Users bolt their grippers to this part, the last link of a robot arm, so its outer face must follow ISO 9409-1-31.5-4-M5: a 40 h8 spigot, a 20 H7 recess, four M5 threads and a 5 H7 pin hole on a 31.5 mm circle. Behind it is a reducer's output disc, 52 mm across, with six M3 threads on a 47 mm circle and a slip hole for a 3 mm dowel midway between two of them; the tool's face lies 13 mm ahead of that disc. The disc's small bearing must take no pressing force. It transmits 23 N m at peak and carries a 7 kg load whose centre is 120 mm ahead and 80 mm aside. Output is 1,500 a year.

Steel suits a face whose M5 threads are used again and again. The part is round, so C45 is turned, then drilled and reamed, and nickel plated because it stays bare.

A 52 mm recess, 2 mm deep, centres it on the output disc. The rim is 58 mm across and 9 mm thick, and the spigot stands 6 mm above it.

Six M3 cap screws pass through the rim. Their 3.2 mm counterbores sink the heads fully and clear the spigot by 0.4 mm. Torque of 23 N m at 23.5 mm is 980 N; six screws at 2 kN and friction 0.15 hold 1,800 N.

The dowel is pressed into the flange, in a 2.98 mm hole, before assembly. It then slides into the output, whose bearing is spared the press.

The M5 threads are 8 mm deep and end blind. A 12 mm hole joins the two recesses.

The model, in build123d:

```python
"""Tool flange."""

import math
from collections import namedtuple
from functools import cache
from build123d import *

LEAD_IN = 0.5
PILOT = 2
SLIP = 0.03
PITCH = {3: 0.5, 4: 0.7, 5: 0.8, 6: 1.0, 8: 1.25}
CLEARANCE = {3: 3.4, 4: 4.5, 5: 5.5, 6: 6.6, 8: 9}
COUNTERBORE = {3: 6.2, 4: 8, 5: 9.5, 6: 11}
Reducer = namedtuple("Reducer", "series kind size ratio torque od flange pcd n m body depth outz outd opcd on om pin shaft end grams")
REDUCER = {
    "J1": Reducer("high-torque", "hollow", 32, 80, 153, 147, 11, 132, 12, 5, 115, 32.5, 25, 97, 72, 12, 5, 5, 36, 39.5, 4200),
    "J2": Reducer("high-torque", "motor shaft", 32, 100, 178, 147, 11, 132, 12, 5, 115, 16, 35, 97, 72, 12, 5, 5, 19, 16, 3800),
    "J3": Reducer("high-torque", "input shaft", 25, 80, 82, 110, 8, 101, 12, 4, 90, 0, 46, 76, 57, 12, 4, 4, 14, 15.5, 2000),
    "J4": Reducer("high-torque", "hollow", 20, 50, 33, 95, 8, 84, 12, 3, 74, 25.5, 19, 62, 46, 8, 4, 4, 21, 31.5, 1330),
    "J5": Reducer("flat", "input shaft", 20, 80, 24, 70, 7, 64, 8, 3, 58, 0, 29, 48, 34, 8, 5, 4, 8, 12, 650),
    "J6": Reducer("high-torque", "input shaft", 14, 50, 7, 73, 7, 65, 8, 3, 56, 18, 14, 52, 47, 6, 3, 3, 8, 49, 520),
}
R1, R2, R3, R4, R5, R6 = REDUCER.values()
HOLLOW_END = {"J1": (54, 45, 4), "J4": (34, 27.5, 3)}  # input end: diameter, bolt circle, thread
Motor = namedtuple("Motor", "name watts frame flange pilot pcd m shaft reach stator brake encoder grams")
M750 = Motor("750 W motor", 750, 80, 8, 70, 90, 6, 19, 35, 62, 28, 38, 3000)
BEARING = {"J2": (100, 125, 13), "J3": (60, 78, 10), "J5": (35, 47, 7), "Shaft": (8, 16, 5)}
PRESS, FLOAT = 0.02, 0.5  # how tight a bearing ring or dowel sits; how far a support bearing may move along its seat
SEAL_WIDTH = 7
SEAL = {"J2": (105, BEARING["J2"][1], SEAL_WIDTH), "J3": (65, BEARING["J3"][1], SEAL_WIDTH), "Motor": (M750.shaft, 35, SEAL_WIDTH), "Shaft": (BEARING["Shaft"][0], 14, 4)}
HUB = 176
HUB_THICK = 12
J2_TRUNNION = (130, 6, 117, 105, 87)  # flange, its thickness, bolt circle, spigot, seat
FORK_SEAT = 88
J3_TRUNNION = (104, 4, 92, 80, FORK_SEAT)
SLEEVE_FLANGE = 56.5
SLEEVE_SPIGOT = 44
TOOL_PCD, TOOL_SPIGOT, TOOL_RECESS, TOOL_PIN = 31.5, 40, 20, 5  # ISO 9409-1-31.5-4-M5
TURNED = {
    "J2 hub": ([(HUB - 4 * SLIP, HUB_THICK)], [(R2.outd, PILOT), (0, HUB_THICK)]),
    "J2 motor adapter": ([(80 - SLIP, PILOT), (112, 12)], [(M750.pilot, 12)]),
    "J2 trunnion": ([(J2_TRUNNION[0], J2_TRUNNION[1]), (J2_TRUNNION[3] - SLIP, 24 - FLOAT), (BEARING["J2"][0] - SLIP, 37)], [(92, 37)]),
    "J3 trunnion": ([(J3_TRUNNION[0], J3_TRUNNION[1]), (J3_TRUNNION[3] - SLIP, 12), (SEAL["J3"][0] - SLIP, 21 - FLOAT), (BEARING["J3"][0] - SLIP, 31)], [(52, 31)]),
    "Wrist sleeve": ([(SLEEVE_SPIGOT - SLIP, 7), (SLEEVE_FLANGE, 11), (39, 15 - FLOAT), (BEARING["J5"][0] - SLIP, 27)], [(16 - PRESS / 2, 5), (SEAL["Shaft"][1], 10), (13, 22), (16 - PRESS / 2, 27)]),
    "J5 bearing holder": ([(R5.body - SLIP, 5), (R5.od, 5 + R5.flange)], [(BEARING["J5"][1] - 2 * PRESS, BEARING["J5"][2]), (43, 5 + R5.flange)]),
    "Cross shaft": ([(8 - PRESS / 4, 42), (10.5, 44), (8 - PRESS / 4, 53)], []),
    "Tool flange": ([(58, 9), (TOOL_SPIGOT - 0.02, 15)], [(R6.outd, PILOT), (12, 9), (TOOL_RECESS, 15)]),
    "J1 pulley": ([(62.8, 12.5), (57.6, 16.5)], [(R1.shaft, 14.5), (HOLLOW_END["J1"][0], 16.5)]),
    "J4 pulley": ([(50.1, 10), (40, 14)], [(R4.shaft, 12), (HOLLOW_END["J4"][0], 14)]),
}
DOWN = (Align.CENTER, Align.CENTER, Align.MAX)
CUT = Mode.SUBTRACT


def polar(pcd, n, start=0, centre=(0, 0)):
    turns = [math.radians(start + k * 360 / n) for k in range(n)]
    return [(centre[0] + pcd / 2 * math.cos(t), centre[1] + pcd / 2 * math.sin(t)) for t in turns]


def bolts(pcd, n, centre=(0, 0)):
    """A reducer's bolt ring; rings of eight stand clear of the axes."""
    return polar(pcd, n, 22.5 * (n == 8), centre)


def output_pin(r):
    """The dowel that clocks a link on its reducer stands midway between two screws."""
    return polar(r.opcd, 1, 180 / r.on * (r.on != 8 and r is not R2))


def level(z, points=((0, 0),), way=1):
    """Places (x, y) on a face that looks up or down; their z points out of the metal."""
    return [Plane((x, y, z), (1, 0, 0), (0, 0, way)).location for x, y in points]


def within(frame, places, lift=0):
    return [frame * place * Pos(0, 0, lift) for place in places]


def drilled(places, d, depth, above=0):
    with Locations(*within(Pos(), places, above)):
        Cylinder(d / 2, depth + above, align=DOWN, mode=CUT)


def tapped(places, m, depth, above=0):
    drilled(places, m, depth, above)
    drilled(places, round(m - PITCH[m] + 1e-6, 1), depth + 3 * PITCH[m])


def contour(steps, inside=False, start=0):
    """Radius and height along turned steps, with a chamfer on each outer corner."""
    points, sign = [], -1 if inside else 1
    for k, (d, stop) in enumerate(steps):
        near = [steps[j][0] if 0 <= j < len(steps) else None for j in (k - 1, k + 1)]
        for z, way, other in zip((start, stop), (1, -1), near):
            broken = d and (other is None or sign * (d - other) > 3 * LEAD_IN)
            points += [(d / 2 - sign * LEAD_IN, z), (d / 2, z + way * LEAD_IN)][::way] if broken else [(d / 2, z)]
        start = stop
    return points


def revolved(points, plane=Plane.XZ, axis=Axis.Z, mode=Mode.ADD):
    with BuildSketch(plane) as sketch:
        with BuildLine():
            Polyline(*points, close=True)
        make_face()
    revolve(sketch.sketch, axis, mode=mode)


def turned(outside, inside=(), start=0):
    revolved(contour(outside, False, start) + contour(inside or [(0, outside[-1][1])], True, start)[::-1])


def lathe_work(name):
    turned(*TURNED[name])


def length_of(name):
    return TURNED[name][0][-1][1]


def bolted(places, m, depth, sunk=0):
    """Clearance holes, with counterbores if the heads are sunk."""
    drilled(places, CLEARANCE[m], depth)
    if sunk:
        drilled(places, COUNTERBORE[m], sunk)


TOOL_SCREWS = polar(TOOL_PCD, 4, 45)
TOOL_SUNK = 3.2
TOOL_DEPTH = 8
TOOL_RIM = TURNED["Tool flange"][0][0][1]


@cache
def make_tool_flange():
    """The face is ISO 9409-1-31.5-4-M5 and looks along +z. The rim's back lies on z = 0, and the output disc's face meets the recess at z = 2."""
    top = length_of("Tool flange")
    with BuildPart() as flange:
        lathe_work("Tool flange")
        bolted(level(TOOL_RIM, bolts(R6.opcd, R6.on)), R6.om, TOOL_RIM, TOOL_SUNK)
        drilled(level(TOOL_RIM, output_pin(R6)), R6.pin - PRESS, TOOL_RIM)
        tapped(level(top, TOOL_SCREWS), 5, TOOL_DEPTH)
        drilled(level(top, polar(TOOL_PCD, 1)), TOOL_PIN, TOOL_DEPTH)
    return flange.part


result = make_tool_flange()
```
